Please design the intermediate gear between a servo motor's pinion and the large gear of a robot's forearm drive. All three lie in one line.

The pinion has 30 teeth and its centre is 91 mm from yours. The large gear has 90 teeth and its centre is 151 mm away. Both are module 2 spur gears with a 20° pressure angle.

Measured from the seat that the bearings stand on, w = 0, the large gear's teeth run from w = 2 to 26 and the pinion's from −1.2 to 28.8. The housing's floor is at w = −6 and its cover at w = 34.8.

Your gear turns on a fixed 20 mm pin, on two 20 × 42 × 12 ball bearings. A 4 mm spacer separates their inner rings.

The pinion runs at 3,000 rpm and peaks at 24 N m, in both directions, in grease. We need 150 a year and have no gear grinder.

The centre distances fix the tooth count: 2 × 91 / 2 − 30 = 61. The peak tooth force is 24 / 0.030 = 800 N. An idler's teeth are pushed on one flank and push with the other, so their roots bend both ways each turn. Case-hardened 16MnCr5 suits that and resists wear.

The gear is 28 mm wide, from w = 0 to 28. It covers the large gear's teeth by 2 mm at each end, so small axial errors cost no contact.

Each end has a 12 mm deep seat, 41.98 mm across, 0.02 mm tight on the bearing's outer ring. A 37 mm bore between them leaves a 4 mm rib that matches the spacer and stops both rings.

The flanks stay as hobbed and hardened. Each tooth is 0.12 mm thin, which leaves play for hardening distortion. Both seats are ground in one holding, so the bearings line up. The disc stays solid, which keeps turning simple.

The part in CadQuery (millimetres):

```python
"""Idler."""

import math
import cadquery as cq

TIGHT = 0.02

MODULE = 2
TEETH = 61
WIDTH = 28
THINNED = 0.12  # its share of a mesh's backlash
IDLER_BEARING = (20, 42, 12)
SHOULDER_D = 37
EDGE = 0.5

PRESSURE_ANGLE = math.radians(20)


def polar(r, angle):
    return r * math.cos(math.radians(angle)), r * math.sin(math.radians(angle))


def involute(angle):
    return math.tan(angle) - angle


def flank(r0, r1, count=7):
    """Radii from r0 to r1, each with the tooth's half angle there."""
    r = MODULE * TEETH / 2
    base, half = r * math.cos(PRESSURE_ANGLE), (MODULE * math.pi / 2 - THINNED) / 2 / r
    radii = [r0 + (r1 - r0) * k / (count - 1) for k in range(count)]
    return [(q, math.degrees(half + involute(PRESSURE_ANGLE) - involute(math.acos(min(base / q, 1))))) for q in radii]


tip_r = MODULE * (TEETH + 2) / 2
seat_r = (IDLER_BEARING[1] - TIGHT) / 2
seat_depth = IDLER_BEARING[2]
shoulder_r = SHOULDER_D / 2


def gap_cutter():
    """A tooth gap between a flank and its mirror image."""
    side = [polar(r, 180 / TEETH - half) for r, half in flank(tip_r - 2.25 * MODULE, tip_r + 0.6)]
    other = [(x, -y) for x, y in side[::-1]]
    return (
        cq.Workplane("XY")
        .moveTo(*side[0])
        .spline(side[1:], includeCurrent=True)
        .lineTo(*other[0])
        .spline(other[1:], includeCurrent=True)
        .close()
        .extrude(WIDTH)
    )


# Half section (radius, z), with every standing corner chamfered
blank = (
    cq.Workplane("XZ")
    .polyline([
        (tip_r - EDGE, 0),
        (tip_r, EDGE),
        (tip_r, WIDTH - EDGE),
        (tip_r - EDGE, WIDTH),
        (seat_r + EDGE, WIDTH),
        (seat_r, WIDTH - EDGE),
        (seat_r, WIDTH - seat_depth),
        (shoulder_r + EDGE, WIDTH - seat_depth),
        (shoulder_r, WIDTH - seat_depth - EDGE),
        (shoulder_r, seat_depth + EDGE),
        (shoulder_r + EDGE, seat_depth),
        (seat_r, seat_depth),
        (seat_r, EDGE),
        (seat_r + EDGE, 0),
    ])
    .close()
    .revolve(360, (0, 0, 0), (0, 1, 0))
)

gap = gap_cutter().val()
gaps = (
    cq.Workplane("XY")
    .polarArray(0, 180 / TEETH, 360, TEETH)
    .eachpoint(lambda loc: gap.moved(loc))
)

result = blank.cut(gaps)
```
